- Identifies an outdoor wind direction sensor and shows its wiring. One upright edge also helps the fitter to aim the sensor south.
- It goes on the housing's round ABS wall, which has a radius of 26.8 mm at mid-height and leans in by 0.6 degrees.
- Heights from the mounting face: the south rib, 2.6 mm wide, ends at 8 mm; the wall is free from there to 61 mm.
- Sun, rain and -30 to 50 °C for years; no load beyond wiping.
- 8,000 a year.

The wall curves one way only, apart from its slight lean, so a flat film lies on it without being formed. Adhesive PET film of 0.15 mm bends easily to the 26.8 mm radius and stands up to wet. Plain PET turns brittle in years of sun and ordinary print fades, so the film must be a UV-stabilised outdoor grade, printed in lightfast ink.

The label is 30 mm wide and 40 mm high. It covers 64 degrees of the wall, so most of it can be read from one side, and it fits in the 53 mm of free height with room to place it by hand. Its long sides are straight and upright, so either can continue the line of the south rib.

The corners have a 2 mm radius, because sharp ones lift first. A steel-rule die cuts the outline in one stroke, a cheap tool for this volume.

The part in CadQuery (millimetres):

```python
"""Label. Wrapped round z, its middle toward +x; z = 0 is at its mid-height, 30 mm above the mounting face."""

from math import degrees, radians, tan
import cadquery as cq

DRAFT = 0.6
TAPER = tan(radians(DRAFT))
FLANGE_T = 3
BODY_D, BODY_H = 53, 62  # at the top of the housing's wall
FOOT_R = BODY_D / 2 + (BODY_H - FLANGE_T) * TAPER
LABEL_H, LABEL_Z, LABEL_T, LABEL_CORNER = 40, 10, 0.15, 2
LABEL_W = 30
LABEL_R = FOOT_R - (LABEL_Z + LABEL_H / 2 - FLANGE_T) * TAPER
LABEL_ARC = degrees(LABEL_W / LABEL_R)

label = (
    cq.Workplane("XZ")
    .moveTo(LABEL_R + LABEL_T / 2, 0)
    .rect(LABEL_T, LABEL_H)
    .revolve(LABEL_ARC, (0, 0, 0), (0, 1, 0))
    .rotate((0, 0, 0), (0, 0, 1), -LABEL_ARC / 2)
    .edges("%LINE and (not |Z)")
    .fillet(LABEL_CORNER)
)

result = label
```
